Three small blades spin at 3,200 rpm under a robotic mower. A guard has to surround them and travel up and down with the cutter.

From the cutter's axis, x forward, z = 0 at the underside of the motor plate:

- Blades: tips at radius 115, underside at z -26. Standing grass must reach them from the front without being bent over.
- Motor plate: radius 63, with cooling fins out to radius 47.5 that need open air below. Spigots 8.3 thick and 3 high, with M4 threads, stand at radius 56 and 40, 140, 230 and 310 degrees. M4 button head screws with 12 mm washers go in from below.
- Surroundings: chassis wall 129 behind the axis; castors sweep to 135 from it. More than 83 behind the axis the chassis is 21 above the datum, and the guard rises 16.5.
- A lost blade of 2.5 g brings about 1.3 J.
- Sap, stones, wet clippings.
- 10,000 a year.

Stones and a lost blade ask for toughness before stiffness, so I mould the guard in PP, 3 mm thick. Sap and wet clippings do not attack it.

It is a shallow bell. A flat top, open inside 49 mm radius for the fins, slopes down to a skirt of 125 mm radius. The inner face clears the blade tips by about 6 mm, and the skirt ends 2 mm below the blades. Outside, 4 mm remain to the chassis wall and 7 mm to the castors. With the cutter at its highest, the guard stays 6 mm under the chassis.

Ahead of a sloping edge at x 37 to 50 the skirt is cut away up to z -15, 11 mm above the blades' underside, so the grass arrives upright. This opens the front to a foot as well, so the mower's outer body must give the distance there. Left empty, it would also open about 143 degrees of the circle at blade height to a lost blade or a stone that flies out forward. So 17 upright bars stand in it, 6 mm wide and just under 12 mm apart. They are rooted in the slope above, and reach from the skirt's inner face out to 128 mm radius and down to z -28. Grass passes between them, but a blade that flies flat, 18 mm wide, does not, unless it forces them apart. One that has turned on edge still can, and so can stones under 12 mm.

A bar measures 6 by 8 mm at its root, 11 mm above the blades. PP yields at about 30 MPa, so a blade bends the bar sideways for good at 30 x 8 x 6² / 4 / 11, or about 200 N, and spends its 1.3 J in about 7 mm. That opens the gap beside the bar from 12 to about 19 mm, so a blade that meets it squarely could just slip through. A bent bar calls for a new guard. Shots with loose blades, in the cold and in the heat, must still show that the bar bends, does not tear and lets no blade through. If one gets through, 19 bars over the same angle leave gaps of 10 mm, which open to only 17. At twice the wall's thickness, the bars also lengthen the cooling in the mould.

Four 9 mm holes fit over the plate's spigots, whose uneven angles allow only one position, with the mouth forward.

The model, in build123d:

```python
"""Blade guard, on the cutter's axis. Here z counts up from the lawn, with the cutter at mid height: the motor plate's underside, the brief's z = 0, lies at z = 71."""

import math
from build123d import *

WALL = 3
CUT_Z = 45
GUARD_R, GUARD_Z, GUARD_FLANGE, GUARD_MOUTH = 125, 71, (49, 70), (50, 56)  # the skirt is open ahead of the mouth's x, up to its z
GUARD_SCREWS, SPIGOT = (56, (40, 140, 230, 310)), 8  # radius and angles: the guard fits one way only
GUARD_BARS = (17, 66, 6, 128)  # in the mouth: number, angle of the last on each side, width, outer radius


def tan(degrees):
    return math.tan(math.radians(degrees))


def polar(r, degrees):
    return r * math.cos(math.radians(degrees)), r * math.sin(math.radians(degrees))


def side_view(points, y=0):
    """A face through (x, z) corners."""
    return Face(Wire.make_polygon([(x, y, z) for x, z in points]))


def top_view(points, z=0):
    """A face through (x, y) corners."""
    return Face(Wire.make_polygon([(x, y, z) for x, y in points]))


def turned(points):
    """An (r, z) profile revolved about z."""
    return Solid.revolve(side_view(points), 360, Axis.Z)


def peg(d, z0, z1):
    """A round boss, pin or hole of diameter d from z0 to z1."""
    return turned([(0, z0), (d / 2, z0), (d / 2, z1), (0, z1)])


def rib(length, width, z0, z1, draft=0.5):
    """A block of length and width at z0 that narrows by its draft toward z1."""
    less = abs(z1 - z0) * tan(draft)
    ends = [top_view([(a * (length / 2 - k), b * (width / 2 - k)) for a, b in ((-1, -1), (1, -1), (1, 1), (-1, 1))], z).outer_wire() for k, z in ((0, z0), (less, z1))]
    return Solid.make_loft(ends, ruled=True)


def across(face, half):
    """A side view at y = 0, drawn out to both sides."""
    return Solid.extrude(face.moved(Location((0, -half, 0))), (0, 2 * half, 0))


def guard_screws():
    return [polar(GUARD_SCREWS[0], a) for a in GUARD_SCREWS[1]]


def guard_line(inset):
    return [(0, GUARD_Z - inset), (GUARD_FLANGE[1] - inset / 8, GUARD_Z - inset), (GUARD_R - 12 - inset / 3, CUT_Z + 19 - inset), (GUARD_R - 2 - inset, CUT_Z + 13 - inset / 2), (GUARD_R - inset, CUT_Z - 2)]


def guard_mouth():
    """The open front of the skirt, through which the grass reaches the blades upright."""
    x, z = GUARD_MOUTH
    return across(side_view([(x - 15, z - 15), (x, z), (2 * GUARD_R, z), (2 * GUARD_R, z - 15)]), 2 * GUARD_R)


with BuildPart() as guard:
    add(turned([*guard_line(0), (0, CUT_Z - 2)]))
    add(guard_mouth(), mode=Mode.SUBTRACT)
    count, turn, width, end = GUARD_BARS
    with PolarLocations(end - 7.5, count, -turn, 2 * turn, endpoint=True):
        add(rib(15, width, CUT_Z + 17, CUT_Z - 2))  # bars against a lost blade and stones, rooted in the slope
    add(turned([*guard_line(WALL), (0, CUT_Z - 2)]), mode=Mode.SUBTRACT)  # the room inside, which also trims the bars
    add(peg(2 * GUARD_FLANGE[0], GUARD_Z, GUARD_Z - WALL), mode=Mode.SUBTRACT)
    with Locations(*guard_screws()):
        add(peg(SPIGOT + 1, GUARD_Z, GUARD_Z - WALL), mode=Mode.SUBTRACT)

result = guard.part
```
